- Purpose: hold the two 8 mm side plates of a drive module apart and parallel.
- The plates' inner faces are 64 mm apart. Other pieces in the module span the same gap, so length matters more than anything else.
- At each end an M6 × 20 countersunk screw comes through the plate and clamps with about 8 kN.
- Four sit in each module. At the tightest place, a folded cover's underside passes 8.1 mm from the spacer's axis.
- The spacers go on the inner plate first, and the outer plate is then screwed to them.
- Surroundings: damp, some salt, chain grease.
- Yearly need: 480.

The part is a length of drawn 6061-T6 bar, faced to 64 mm, chamfered 0.5 mm and tapped at both ends. The bar's own surface serves as the outside, so only the ends cost machine time. It is left bare.

The cover leaves 8.1 mm of radius. A 16 mm bar would have only 0.1 mm to spare, which is too little: a folded cover can easily lie 0.5 mm off its drawn place, and would then bear on the spacer. The bar is therefore 14 mm, which leaves 1.1 mm.

The 14 mm bar is strong enough. Between the end chamfer and the M6 hole its face has about 104 mm², and 8 kN presses on it with 77 MPa, while 6061-T6 yields at about 240 MPa.

Each screw has 12 mm left past the plate, so the threads are 14 mm deep. Separate threads at each end let the outer plate come off while the spacer stays on the inner one.

The part in FreeCAD (millimetres):

```python
"""Spacer."""

import FreeCAD as App
import Part
from FreeCAD import Vector

PITCH = {3: 0.5, 4: 0.7, 5: 0.8, 6: 1.0, 8: 1.25, 10: 1.5, 12: 1.75, 16: 1.5, 20: 1.5}
LEAD_IN = 0.5
PLATE_T = 8
INNER_OUT, OUTER_OUT = 268, 348  # the two outside faces of the pair of plates
PLATE_GAP = OUTER_OUT - INNER_OUT - 2 * PLATE_T
SPACER_D = 14  # leaves 1.1 under the folded cover
Z = Vector(0, 0, 1)


def drill(shape, places, d, depth):
    return shape.cut([Part.makeCylinder(d / 2, depth, point, way * -1) for point, way in places])


def tap(shape, places, m, depth):
    """A blind thread, with its tapping drill three pitches deeper."""
    shape = drill(shape, places, m, depth)
    return drill(shape, places, round(m - PITCH[m], 1), depth + 3 * PITCH[m])


def make_spacer():
    p = Part.makeCylinder(SPACER_D / 2, PLATE_GAP)
    p = p.makeChamfer(LEAD_IN, [e for e in p.Edges if isinstance(e.Curve, Part.Circle)])
    return tap(p, [(Vector(0, 0, 0), Z * -1), (Vector(0, 0, PLATE_GAP), Z)], 6, 14)


result = make_spacer()
Part.show(result)
```
